**Background:** A polisher's platen bearing sits in a cast seat. The seat is bolted to a reducer, and four posts hold up its wide rim.

**Requirements**

- 160 posts a year, four per machine, on a 570 mm circle.
- Each stands on the drive's base plate. The rim's underside is 295 mm higher.
- A laminated shim, 44 mm across and nominally 1 mm thick, lies on top of each post. It is peeled to the gap that remains once the seat is down on the reducer.
- M12 screws enter from both ends: 22.6 mm deep from below, 22 mm from above.
- Worst load on one post, with two neighbouring heads pressing: (3.8 + 3.4 kN)/4 + 0.68 kN·m/0.57 m = 3.0 kN. The platen must not lean noticeably under it.
- The reducer's fins come within 32 mm of a post's axis.
- Dry drive bay.

Strength hardly matters here; a post that shortens lets the platen lean. I use 44.45 mm bright C45 bar, which gives the 44 mm shim a seat of nearly its own size. Under 3.0 kN a post shortens by 3,000 × 294 / (210,000 × 1,552) = 0.003 mm. The stress at the tapped ends is about 2 MPa.

The length is 294 mm, which leaves 1 mm for the shim. The shim takes up the casting's and the reducer's errors, so the posts need no matching to one machine.

Bar of this size needs no turning on its outside. It is faced square at both ends, chamfered 1 mm, tapped and blackened, which is enough for a dry bay. The M12 holes are 29 mm deep below and 28 mm above, so neither screw reaches the bottom before it clamps. The post stays 9.8 mm clear of the reducer's fins.

The part in build123d (millimetres):

```python
"""Prop rod."""

import math
from build123d import *

BASE_Z = 420
PROP_D = 44.45
PROP_SHIM = 1
RIM_Z = 715
LOW = (Align.CENTER, Align.CENTER, Align.MIN)
CENTRE = [(0, 0)]
UP = (0, 0, 1)
RIGHT = (1, 0, 0)
AFT = (0, 1, 0)


def prism(sketch, start, end, along="z", mode=Mode.ADD):
    """Extrudes a sketch along an axis. Its own axes are x, y along z; y, z along x; x, z along y."""
    plane, way = {"x": (Plane.YZ.offset(start), RIGHT), "y": (Plane.XZ.offset(-start), AFT), "z": (Plane.XY.offset(start), UP)}[along]
    extrude(plane * sketch, amount=abs(end - start), dir=Vector(way) * math.copysign(1, end - start), mode=mode)


def bosses(places, diameter, start, end, along="z", mode=Mode.ADD):
    with BuildSketch() as sketch:
        with Locations(*places):
            Circle(diameter / 2)
    prism(sketch.sketch, start, end, along, mode)


def holes(places, diameter, start, end, along="z"):
    bosses(places, diameter, start, end, along, Mode.SUBTRACT)


length = RIM_Z - BASE_Z - PROP_SHIM
with BuildPart() as rod:
    Cylinder(PROP_D / 2, length, align=LOW)
    chamfer(rod.edges().filter_by(GeomType.CIRCLE), 1)
    holes(CENTRE, 12, 0, 29)
    holes(CENTRE, 12, length - 28, length)

result = rod.part
```
